Behind each webbing carry handle of a survey boat, 55 kg with its payload, something has to spread the pull over a flat 3 mm plastic skin; 200 are needed a year. The handle's two M5 screws are 112 mm apart and run into blind nuts put in from inside, each with a 9 mm collar, 10 mm long, and a 14 mm head. Two handles share the weight, and with a snatch doubled that makes 540 N on one, in damp air inside the hull.

On their own, two 14 mm nut heads would press on the skin with about 3.2 MPa and work loose. A plate of 140 x 24 mm brings 540 N down to 0.17 MPa over its bonded face.

It is laser-cut from 8 mm 5052 sheet, which stands damp and salt, then drilled, tumbled and anodised. The thickness follows the nut: 8 mm leaves 2 mm of the 10 mm collar to stand in the skin's hole and locate the plate while the adhesive cures. Both holes are 9.2 mm, 0.2 over the collar, so that epoxy fills the gap and parts stainless from aluminium. The width leaves 5 mm of plate on either side of a nut's head, and the ends run 14 mm past the hole centres. Corners are rounded to 6 mm, so that no point digs into the plastic.

CAD program (CadQuery, mm):

```python
"""Handle plate."""

import cadquery as cq

SIDES = (-1, 1)  # starboard, port
NUT_PLAY = 0.2
PLATE_THICK = 8
HANDLE_SPAN = 112
PLATE_NUT_COLLAR_D = 9  # its collar locates the backing plate in the skin's hole

HANDLE_NUTS = [(side * HANDLE_SPAN / 2, 0) for side in SIDES]
long = HANDLE_SPAN + 28
wide = 24

plate = (
    cq.Workplane("XY")
    .box(long, wide, PLATE_THICK, centered=(True, True, False))
    .edges("|Z")
    .fillet(6)
    .faces(">Z")
    .workplane(origin=(0, 0, PLATE_THICK))
    .pushPoints(HANDLE_NUTS)
    .hole(PLATE_NUT_COLLAR_D + NUT_PLAY)
)

result = plate
```
